A passenger finds this button by touch and presses it to switch a reading lamp. One serves the left lamp and one the right, so 120,000 are needed a year.

Positions are from the lens's outer face, plus toward the finger:
- The button is carried by a stem with a tongue 7 × 2.6 mm in section, which reaches from −3.5 to +2.6 mm. The stem's shoulders at −3.5 mm take the push.
- It passes through a lens 2.2 mm thick, whose opening will follow the button's outline. There is room for 30 × 12 mm, and 32 × 5.6 mm behind the lens.
- It travels 4 mm inward, rests 2.8 mm in while the lamp is lit, and must still be felt at full press.
- It must not come out into the cabin if its hold on the stem loosens.
- A hard press is 60 N. The cabin reaches 85 °C.

It is moulded in PC-ABS as a hollow cap with a 1.3 mm wall.

The outline is 27.5 mm long and tapers from about 10 mm to 6.2 mm, so a finger can tell which end it is on. It is symmetrical about its length. Turned half round, the same moulding serves the other lamp, and one tool makes all 120,000.

The top is arched to 4.2 mm above the lens, so its middle stays 0.2 mm proud at full press and 1.4 mm proud when latched.

A socket inside grips the tongue with 0.08 mm interference over its last 2.8 mm. The socket's foot rests on the stem's shoulders, so a hard push doesn't load the press fit. At each end a lug 4 mm wide reaches 1.5 mm out behind the lens and keeps the button in. The mould is gated on a lug, where the lens hides the scar.

The model, in CadQuery:

```python
"""Outer button."""

import math

import cadquery as cq

DRAFT = 0.6  # of ribs, bosses and bores
PRESS, SEAT_L = 0.08, 2.8  # interference of the press fits, and the length of their seat that has no draft
BUTTON_L = 27.5
BUTTON_TOP = 4.2
BUTTON_BASE = -3.5
BUTTON_R, BUTTON_ARCH = 3, 90
OUTER_CAP = (9.4, 10, 6.2)
LUG_OUT, LUG_W, LUG_T = 1.5, 4, 1.2  # a lug at each end keeps a button behind the lens
TONGUE_TOP = 2.6
SLIDER_T = 2.6
TONGUE_W = 7


def level(z):
    return cq.Workplane("XY", origin=(0, 0, z))


def barrel(widths, grow=0):
    """Outline of a button: two bowed sides and rounded corners."""
    x, (a, b, c) = BUTTON_L / 2 + grow, (w / 2 + grow for w in widths)
    return (
        cq.Sketch()
        .arc((-x, -a), (0, -b), (x, -c))
        .segment((x, -c), (x, c))
        .arc((x, c), (0, b), (-x, a))
        .segment((-x, a), (-x, -a))
        .assemble()
        .vertices()
        .fillet(BUTTON_R + grow)
        .reset()
    )


def button_form(widths, wall):
    """A button's outside, or the room inside it: arched along its length, and rounded at its edge."""
    base = barrel(widths, -wall).moved(cq.Location((0, 0, BUTTON_BASE)))
    top = barrel(widths, -wall - 0.15).moved(cq.Location((0, 0, BUTTON_TOP + 1)))
    arch = (
        cq.Workplane("XZ", origin=(0, 0, BUTTON_TOP - BUTTON_ARCH))
        .workplane(offset=-BUTTON_L / 2)
        .circle(BUTTON_ARCH - wall)
        .extrude(BUTTON_L)
    )
    return (
        cq.Workplane("XY")
        .placeSketch(base, top)
        .loft()
        .intersect(arch)
        .faces(">Z")
        .edges()
        .fillet(BUTTON_R - 0.3 - wall)
    )


def flared(length, width, z, height):
    """A rectangular block that widens by the draft from z to its far end."""
    grow = 2 * abs(height) * math.tan(math.radians(DRAFT))
    return (
        level(z)
        .rect(length, width)
        .workplane(offset=height)
        .rect(length + grow, width + grow)
        .loft()
    )


widths = OUTER_CAP

button = button_form(widths, 0).cut(button_form(widths, 1.3))

# lugs, and a socket that is a press fit on the slider's tongue
lugs = (
    level(BUTTON_BASE)
    .rect(BUTTON_L + 2 * LUG_OUT, LUG_W)
    .extrude(-LUG_T)
    .cut(level(BUTTON_BASE).rect(BUTTON_L - 2.4, LUG_W).extrude(-LUG_T))
)
socket = flared(TONGUE_W + 2, SLIDER_T + 2, BUTTON_BASE, BUTTON_TOP - BUTTON_BASE - 1)
seat = (
    level(TONGUE_TOP - SEAT_L)
    .rect(TONGUE_W - PRESS, SLIDER_T - PRESS)
    .extrude(SEAT_L + 0.1)
)
bore = flared(
    TONGUE_W - PRESS,
    SLIDER_T - PRESS,
    TONGUE_TOP - SEAT_L,
    BUTTON_BASE - TONGUE_TOP + SEAT_L,
)

result = button.union(lugs).union(socket).cut(seat).cut(bore)
```
